Design a microgripper's stationary finger, 150 a year, for dry air. It holds a jaw and must measure grip (3.5 N along u) and contact (5 N along z) separately, both acting at y −39, and survive 10 N. u runs outwards from the inner face, y from the stage's centre, z from the mounting face.

Two rails end at u 9: tops z 8, |y| 4.6 to 8.5, M1.6 end threads at |y| 6.6, z 6. Between them a carriage, 7.8 wide, top z 8.5, slides out past u 9; its roller cages, reaching |y| 5.17, must stay in. Jaw: seat z 12.4, M1.4 at u 1.9, y −22.6 and −25.6. Cover: seat z 12.4, M1.6 at (1.5, 7) and (9, −4), 1.5 mm pin at (6.8, −12.5); its stop screw, M1.6, reaches z 11.8 at (2.15, −16.1). Forward of y −8.8 it has skirts, 0.5 mm thick, down to z 7.8: one along the inner face, one along the outer face, which slants from (10.5, −9.5) to (5, −21). Board: 5.2 × 7.8 mm. Two 1 mm cables leave rearwards.

One piece of 420 stainless steel does it all, as a joint inside a force sensor would creep. It is milled from the solid and hardened and tempered to 34 HRC, so the thin parts stay elastic.

A beam runs forward from the rear block to the jaw seat. A dog-bone window leaves four hinges, 0.55 mm thick, that bend with contact: 76 MPa of bending and 31 MPa of pull at 5 N. Further forward two upright leaves, 0.4 mm thick, bend with grip: 49 and 30 MPa at 3.5 N. Each zone has room for two strain gauges.

Beside the beam stands a stiff arm. A 2 mm pin in the beam has 0.15 mm of play in it and stops vertical overload. A recess with 0.25 mm round the cover's screw stops outward overload.

The riser is 1.5 mm thick and screwed to the rail ends. Its window, 9.4 mm wide, passes the carriage but catches each cage by 0.47 mm. A lip against the rear rail places the finger in y.

CAD program (CadQuery, mm):

```python
"""Fixed body. Stands on the outer rails; its riser is screwed to their ends, and the slide rail runs out through its window."""

import math
import cadquery as cq

M14 = (1.4, 0.3, 1.5)
M16 = (1.6, 0.35, 1.7)
mouth = 0.1  # lead-in of tapped holes
small_r = 0.65
stage_width = 17
base_height = 4
sleeve_wall = 0.2  # silicone sleeves grip the cables where they leave
glue_gap = 0.05
rail_height = 4
rail_gap = 0.7
slide_width = 7.8
rail_inner = slide_width / 2 + rail_gap
rail_top = base_height + rail_height
race_z = base_height + rail_height / 2
rail_screw_y = 6.6
board_thickness = 0.8
height = 14
finger_width = 10.5
riser = 1.5
riser_bottom = 4.2
window_width = 9.4  # the riser reaches over the outer rails' grooves, and so stops the cages
foot_hole = 1.8  # leaves the front rail where its preload has set it
foot_cbore = (2.6, 0.6)
pilot = (1.4, 0.5, 0.35)  # length, thickness and depth of the lip that lies against the rear rail
body_top = 12.4
rear_y = stage_width / 2
root_y = 5.6
frame_u = 5
arm_u = 9.8
arm_gap = 0.1  # to the cover's skirt
arm_y = -18.8  # the arm bears the cover and stops the beam's pin
board_floor = 10
board_pocket = (9.6, -2.4)  # outer wall and front end
finger_cable_d = 1
finger_cable_u = (5.5, 7.4)
sensor_top = board_floor + board_thickness
finger_cable_z = sensor_top + finger_cable_d / 2
finger_cable_hole = finger_cable_d + 2 * sleeve_wall + glue_gap
beam = 3.6
beam_bottom = body_top - beam
beam_z = body_top - beam / 2
beam_step_y = -14.8  # where the beam deepens into the jaw seat
lobe_y = (3.1, -6.1)
lobe = (3.2, 2.5)
lobe_slot = 1.3
neck_y = -8.4
neck_u = 0.7
leaf_u = 1  # the open face of the inner leaf; it leaves room for the grip gauges behind the cover's skirt
leaf = 0.4
leaf_y = -11.8
leaf_length = 5.4
seat_u = 3.1
seat_y = -18.4
wedge_y = -27.3
wedge_angle = 30
wedge_land = 0.7
overload_at = ((neck_u + beam) / 2, -16.1)
stop_pin = (2, 5)
stop_pin_at = (1, 9.9)  # u of its inner end, and its height
stop_pin_seat = 2.02  # reamed, with room for retaining compound
stop_gap = 0.15  # round the pin; the beam moves 0.09 there at the 5 N of its range
side_gap = 0.25  # round the screw; the beam moves 0.08 there at 5 N, and the cover may lie 0.12 off
overload_recess = 0.9
taper_y = -9.5
nose_y = -21
nose_width = 5
skirt = 0.5
rear_screw = (1.5, 7)
front_screw_u = 9
fixed_screw_y = -4
pin_at = (6.8, -12.5)
pin = (1.5, 4)  # diameter and length
pin_hole = pin[0] + glue_gap
pin_bottom = height - pin[1] - 0.1
taper = math.atan2(finger_width - nose_width, taper_y - nose_y)
jaw_screw_u = (neck_u + seat_u) / 2
jaw_screw_y = (-22.6, -25.6)
SIDES = (1, -1)
jaw_screws = [(jaw_screw_u, y) for y in jaw_screw_y]


def block(x0, x1, y0, y1, z0, z1, radius=0):
    """A block between six faces, its upright edges rounded if a radius is given."""
    solid = cq.Workplane("XY").box(x1 - x0, y1 - y0, z1 - z0, centered=False).translate((x0, y0, z0))
    return solid.edges("|Z").fillet(radius) if radius else solid


def taper_u(y, inset=0):
    """The nose's slanted face at y, or a face that lies inset behind it."""
    return finger_width + (y - taper_y) * math.tan(taper) - inset / math.cos(taper)


def body_outline(bottom):
    """Rear block, frame with its arm, and the beam that runs forward beside it."""
    arm_knee = taper_y + (arm_u - taper_u(taper_y, skirt + arm_gap)) / math.tan(taper)
    leaf_end = leaf_y - leaf_length / 2
    points = [
        (0, rear_y), (0, neck_y), (leaf_u, neck_y), (leaf_u, leaf_end), (neck_u, leaf_end - small_r), (neck_u, wedge_y), (seat_u, wedge_y),
        (seat_u, seat_y - 1), (beam, seat_y), (beam, root_y), (frame_u, root_y), (frame_u, arm_y),
        (taper_u(arm_y, skirt + arm_gap), arm_y), (arm_u, arm_knee), (arm_u, -rear_y),
        (finger_width, -rear_y), (finger_width, rear_y),
    ]
    rounded = [(leaf_u, neck_y), (leaf_u, leaf_end), (beam, root_y), (frame_u, root_y), (arm_u, -rear_y)]
    return (
        cq.Workplane("XY", origin=(0, 0, bottom))
        .polyline(points).close().extrude(body_top - bottom)
        .edges("|Z")
        .filter(lambda e: any(math.hypot(e.Center().x - x, e.Center().y - y) < 0.01 for x, y in rounded))
        .fillet(small_r)
        .cut(block(leaf_u + leaf, beam - leaf, leaf_end, leaf_end + leaf_length, bottom, body_top, small_r))
    )


def contact_window():
    """The dog-bone window that leaves the four hinges."""
    lobes = (
        cq.Workplane("YZ")
        .pushPoints([(y, beam_z) for y in lobe_y])
        .rect(*lobe).extrude(beam)
        .edges("|X").fillet(small_r)
    )
    return lobes.union(block(0, beam, lobe_y[1], lobe_y[0], beam_z - lobe_slot / 2, beam_z + lobe_slot / 2))


def wedge_cut(bottom):
    """What is cut from under the jaw seat."""
    rise = body_top - wedge_land - bottom
    return (
        cq.Workplane("YZ")
        .polyline([(wedge_y, bottom), (wedge_y + rise / math.tan(math.radians(wedge_angle)), bottom), (wedge_y, bottom + rise)])
        .close().extrude(beam)
    )


def cover_screws(front_y):
    return [rear_screw, (front_screw_u, front_y)]


def sensor_body(bottom, front_y):
    """The body without its riser, carriage window and lip."""
    top = cq.Workplane("XY", origin=(0, 0, body_top))
    side = cq.Workplane("YZ", origin=(finger_width, 0, 0))
    rear = cq.Workplane("ZX", origin=(0, rear_y, 0))
    return (
        body_outline(bottom)
        # The beam stands clear of the rails
        .cut(block(0, frame_u, beam_step_y, root_y, 0, beam_bottom))
        .cut(contact_window())
        .cut(wedge_cut(bottom))
        .cut(block(beam, board_pocket[0], board_pocket[1], root_y, board_floor, body_top, small_r))
        .copyWorkplane(top)
        .pushPoints(cover_screws(front_y))
        .cskHole(M16[0], M16[0] + 2 * mouth, 90, body_top - bottom)
        .copyWorkplane(top)
        .pushPoints(jaw_screws)
        .cskHole(M14[0], M14[0] + 2 * mouth, 90, beam)
        .copyWorkplane(top)
        .pushPoints([pin_at])
        .hole(pin_hole, body_top - pin_bottom)
        .copyWorkplane(top)
        .pushPoints([overload_at])
        .hole(M16[0] + 2 * side_gap, overload_recess)
        .copyWorkplane(side)
        .pushPoints([(overload_at[1], stop_pin_at[1])])
        .cboreHole(stop_pin_seat, stop_pin[0] + 2 * stop_gap, finger_width - (beam + frame_u) / 2, finger_width)
        .copyWorkplane(rear)
        .pushPoints([(finger_cable_z, u) for u in finger_cable_u])
        .hole(finger_cable_hole, rear_y - root_y)
    )


lip_y = rail_inner - pilot[1]

result = (
    sensor_body(rail_top, fixed_screw_y)
    .union(block(finger_width - riser, finger_width, -rear_y, rear_y, riser_bottom, rail_top))
    .cut(block(0, finger_width, -window_width / 2, window_width / 2, 0, beam_bottom))
    .union(block(frame_u, frame_u + pilot[0], lip_y, root_y, rail_top, beam_bottom))
    .union(block(frame_u, frame_u + pilot[0], lip_y, rail_inner, rail_top - pilot[2], rail_top))
    .copyWorkplane(cq.Workplane("YZ", origin=(finger_width, 0, 0)))
    .pushPoints([(s * rail_screw_y, race_z) for s in SIDES])
    .cboreHole(foot_hole, foot_cbore[0], foot_cbore[1], riser)
)
```
